A handheld gauge stands on a steel stem, and this piece closes the case's lower end and carries the case on that stem. It lies in a pocket 62 by 52 mm with 3 mm corner radii, on four M2.5 threads at x ±27.5, y ±22.5 from the pocket's centre. At (0, −3.5) comes the stem's M10 neck, with a flat 4.2 mm from its axis towards −x, between a 12.5 mm shoulder and a nut that clamps with 3,000 N. At (17.5, 18.5) sits a charging jack with an M8 neck and a flat 3.4 mm from its axis, also towards −x. The jack's rubber cover is anchored by a 3 mm stud at (14.9, 9.9). A side pull on the case puts 3.9 N m into the stem joint. Indoor use; 2,000 a year.

The piece is flat and all its features go straight through, so I cut it by laser from sheet. The load calls for stiffness round the stem, and I choose 3 mm 6061-T6. If only 20 mm of width on each side of the stem carries the moment, the stress is 1,950 / (20 × 3² / 6) = 65 MPa, well under yield. A 2 mm sheet would flex 3.4 times as much.

The outline is 61.6 by 51.6 mm, 0.2 clear of the pocket all round. The screw holes are 3 mm, so the M2.5 screws can take up errors in the threads' positions.

The stem's hole is 10.2 mm with a flat at 4.3 mm, and the jack's is 8.2 mm with a flat at 3.5. These D shapes stop both necks from turning while their nuts are tightened, and the stem's also stops the case from turning in use. The stud gets a plain 3 mm hole. The thinnest web, from screw hole to edge, is 1.8 mm.

CAD program (FreeCAD, mm):

```python
"""Bottom plate."""

import math

import FreeCAD as App
import Part
from FreeCAD import Vector

THREAD_D = 10
FLAT = 4.2
CASE_W = 64
CASE_D = 54
STEM_Y = -3.5  # the stem stands off the middle towards the case's front (-y), clear of the battery inside the case
PORT_INSET = 4.5
RIM = 1
RIM_R = 3
FLOOR_T = 3
PLATE_PLAY = 0.2
PLATE_HOLE = 3
FLAT_PLAY = 0.1
JACK_AT = Vector(17.5, 18.5, 0)
JACK_FLAT = 3.4
JACK_HOLE = 8.2
TETHER_TURN = -107
ANCHOR_X = 9
ANCHOR_D = 3
PORT_X, PORT_Y = CASE_W / 2 - PORT_INSET, CASE_D / 2 - PORT_INSET


def keyed_hole(d, flat):
    """Its flat stops a threaded neck from turning."""
    hole = Part.makeCylinder(d / 2, FLOOR_T)
    keep = Part.makeBox(2 * d, 2 * d, FLOOR_T, Vector(-flat - FLAT_PLAY, -d, 0))
    return hole.common(keep)


inset = RIM + PLATE_PLAY
width, depth = CASE_W - 2 * inset, CASE_D - 2 * inset
plate = Part.makeBox(width, depth, FLOOR_T, Vector(-width / 2, -depth / 2, 0))
corners = [e for e in plate.Edges if e.BoundBox.ZLength > FLOOR_T / 2]
plate = plate.makeFillet(RIM_R - PLATE_PLAY, corners)

holes = [
    Part.makeCylinder(PLATE_HOLE / 2, FLOOR_T, Vector(x, y, 0))
    for x in (-PORT_X, PORT_X)
    for y in (-PORT_Y, PORT_Y)
]
holes.append(keyed_hole(THREAD_D + 2 * FLAT_PLAY, FLAT).translated(Vector(0, STEM_Y, 0)))
holes.append(keyed_hole(JACK_HOLE, JACK_FLAT).translated(JACK_AT))
turn = math.radians(TETHER_TURN)
anchor_at = JACK_AT + Vector(ANCHOR_X * math.cos(turn), ANCHOR_X * math.sin(turn), 0)
holes.append(Part.makeCylinder(ANCHOR_D / 2, FLOOR_T, anchor_at))

result = plate.cut(holes)
Part.show(result)
```
